A door of 1,160 N hangs on two brackets, and this part fixes each bracket's arm to a rack's steel face with two M8 bolts, for which holes can be tapped where they suit. The arm is a level steel plate, 10 mm thick and 44 wide, that ends 10 mm short of the face and reaches from 12 mm outboard of the pivot's axis to 32 inboard. The axis is 103 mm in front of the face, and the lower bracket takes all the weight. A push against the door's stop can twist either arm sideways by 163 N·m. At the upper one the door's top edge is 4.5 mm above the arm's upper face, and its bolts must go in and out with the door shut. The rack's face ends 18 mm outboard of the axis and 39.5 above the upper arm. Yearly need: 1,600.

The upper bolts can only be reached above the door, so the foot stands up from the arm and has its holes 24.5 mm above the arm's upper face, 20 above the door's edge. It is a plate of S355, 80 × 56 × 10 mm, laser-cut, tumbled, welded to the arm and zinc-plated with it. Below the arm it extends 7.5 mm, a land for the weld.

On the lower bracket the weight tips the foot about its bottom edge, 42 mm below the bolts: 1,160 × 103 / 42 = 2,845 N, or 1,420 per bolt. The twist adds up to 163,000 / 65 = 2,510 N to one, still little for an M8. Just above the arm the plate then sees about (2,845 + 2,510) × 24.5 / 1,333 = 98 MPa. The bolts are 50 mm apart in round 9 mm holes, not slots, so the door can't slip down. The plate reaches from 16 mm outboard of the axis to 64 inboard, to stay on the rack's face.

The model, in CadQuery:

```python
"""Pivot foot. Both feet point up, so that the upper one's bolts lie above the door and go in while it is shut and latched.

Y points up here, and Z away from the rack. y = 0 is the bottom edge, 17.5 mm below the arm's upper face; x = 0 lies 24 mm inboard of the pivot's axis.
"""

import cadquery as cq

CLEAR = {3: 3.4, 4: 4.5, 5: 5.5, 6: 6.6, 8: 9}
ARM_T = 10
FOOT_W = 80
FOOT_H = 56
FOOT_BOLT_Z = 42
BOLT_PITCH = 50
SIDES = (1, -1)


def pair(x, y, z, centre=(0, 0, 0)):
    return [cq.Vector(centre) + cq.Vector(side * x, y, z) for side in SIDES]


foot = (
    cq.Workplane("XY")
    .box(FOOT_W, FOOT_H, ARM_T, centered=(True, False, True))
    .edges("|Z")
    .fillet(3)
)
bolt_holes = (
    cq.Workplane("XY")
    .pushPoints(pair(BOLT_PITCH / 2, FOOT_BOLT_Z, 0))  # two M8 into the rack, in round holes, so that it can't slip
    .circle(CLEAR[8] / 2)
    .extrude(ARM_T, both=True)
)

result = foot.cut(bolt_holes)
```
